A swinging arm turns on two ball bearings, 10 × 19 × 5 mm, set apart in one housing. Their inner rings are clamped together endwise and need a distance piece between them.

- The outer rings are already held apart by a spacer, 5.0 mm long with a 16 mm bore. The inner rings must have the same distance.
- The shaft through the rings measures 9.99 mm.
- The inner rings' end faces reach out to 12.9 mm diameter.
- Endwise clamping force: about 2 kN.
- The piece turns with the shaft and must touch nothing that stands still.
- 200 a year, in a dry room with lint.

If this piece were shorter than the outer spacer, clamping would squeeze the balls. If longer, it would force the inner rings apart and squeeze the balls the other way, since the housing's lip and the plate behind it hold the outer rings. At equal length the arm keeps only the bearings' own small play. So length is the one size that matters: 5.0 mm, faced to match the spacer it is paired with.

It is turned from 303 stainless, which cuts cleanly and won't rust against the rings. The bore is 10.1 mm, so it slides over the shaft and leaves the centring to the bearings. The outside is 13 mm, which bears on most of the ring faces and stays 1.5 mm clear of the spacer.

Small chamfers on the outer edges keep burrs off the faces. The bearing rings' own bore corners are rounded by 0.3 to 0.6 mm. At worst that leaves a contact ring from 11.2 to 12.2 mm, or 18.4 mm². At 2 kN the pressure is then 109 MPa, well within what the steel takes.

CAD program (build123d, mm):

```python
"""Pivot sleeve."""

from math import radians, tan
from build123d import *

EDGE = 0.4  # broken edges and lead-ins
DRILL_POINT = 140
LEVER_BOSS = 33
SHAFT_D = 10
BEARING_W = 5
BEARING_LIP = 1
SHOULDER_D = 12
PIVOT_BLOCK_T = 16
UP = (0, 0, 1)
BELOW = (Align.CENTER, Align.CENTER, Align.MAX)
CUT = Mode.SUBTRACT


def seat(point, way=UP):
    """A place on a face that looks along way."""
    return Plane(origin=point, z_dir=way).location


def holes(points, d, depth, way=UP, lead=0.0, point=False):
    """Holes into the face that looks along way, with a lead-in and the drill's point if asked."""
    with Locations(*[seat(p, way) for p in points]):
        Cylinder(d / 2, depth, align=BELOW, mode=CUT)
        if lead:
            Cone(d / 2, d / 2 + lead, lead, align=BELOW, mode=CUT)
        if point:
            with Locations((0, 0, -depth)):
                Cone(0, d / 2, d / 2 / tan(radians(DRILL_POINT / 2)), align=BELOW, mode=CUT)


def turned(*steps, lead=EDGE):
    """The half section of a shaft along z: steps of (diameter, length), both ends chamfered."""
    points, z = [], 0
    for d, length in steps:
        points += [(d / 2, z), (d / 2, z + length)]
        z += length
    first, last = points[0][0], points[-1][0]
    with BuildSketch(Plane.XZ) as half:
        Polygon((0, 0), (first - lead, 0), (first, lead), *points[1:-1], (last, z - lead), (last - lead, z), (0, z), align=None)
    return half.sketch


PIVOT_SPACING, WRIST_SPACING = (length - BEARING_LIP - 2 * BEARING_W for length in (PIVOT_BLOCK_T, LEVER_BOSS))
length = PIVOT_SPACING
outside = SHOULDER_D + 1
bore = SHAFT_D + 0.1

with BuildPart() as ring:
    revolve(turned((outside, length)), Axis.Z)
    holes([(0, 0, length)], bore, length)

result = ring.part
```
